A status LED sits on a circuit board at the back of a fan module, but staff look at the front. This part carries the light.

Datum: the axis of the module's top left corner passage, at the front collar's rear face.

- The passage is straight: 3.2 mm at its narrowest, from the collar's front, 10 to 15 mm ahead, to the fan's rear face 34.3 behind.
- The LED faces up, 51 mm behind the datum, 30.5 below the axis and 1.3 toward the module's middle.
- A ledge above the LED has its top 26.7 below the axis. It is 2.2 thick, with a sideways clip for a 3 mm round foot. It must carry the part's weight and hold its height.
- Nothing may lie more than 56 mm behind the datum.
- Inserted from behind through the passage, then swung into the clip.
- Air 55 °C. 300,000 a year.

One bent rod does the job, since the passage is straight and the LED faces up. It is clear PC, 3 mm across, which slides through the 3.2 mm passage.

The rod runs from 12 mm ahead of the datum to 51 mm behind, then turns down 29.2 mm. The bend has a 10 mm radius on its centreline, over three rod diameters, to limit the light lost there. It starts 41 mm behind the datum, clear of the fan's rear face.

To meet the LED's 1.3 mm offset, the rod is simply turned about 2.5° in its passage, so it stays flat in one plane. The mould parts in that plane and can be polished throughout.

A collar, 4.6 mm across and 1.4 high, stands on the ledge and sets the height. The foot goes 2.6 mm further, through the clip, and ends about 1.3 mm above the LED. The front end's edge is rounded by 0.8 mm.

CAD program (CadQuery, mm):

```python
"""Light pipe."""

import cadquery as cq

HOLE_PITCH = 32
CORNER = HOLE_PITCH / 2
BLOCK_H = 6
BLOCK_Z = -13.7
PIPE_D = 3
PIPE_TIP = -12
PIPE_X = 51
PIPE_R = 10
PIPE_DROP = 29.2
BLOCK_TOP = BLOCK_Z + BLOCK_H / 2
COLLAR_Z = BLOCK_TOP - CORNER + 0.1

path = (
    cq.Workplane("XZ")
    .moveTo(PIPE_TIP, 0)
    .lineTo(PIPE_X - PIPE_R, 0)
    .tangentArcPoint((PIPE_X, -PIPE_R), relative=False)
    .lineTo(PIPE_X, -PIPE_DROP)
)
pipe = (
    cq.Workplane("YZ", origin=(PIPE_TIP, 0, 0))
    .circle(PIPE_D / 2)
    .sweep(path)
    .faces("<X")
    .edges()
    .fillet(0.8)
)

# the collar that stands on the ledge
collar = (
    cq.Workplane("XY", origin=(PIPE_X, 0, COLLAR_Z))
    .circle(PIPE_D / 2 + 0.8)
    .extrude(1.4)
)

result = pipe.union(collar)
```
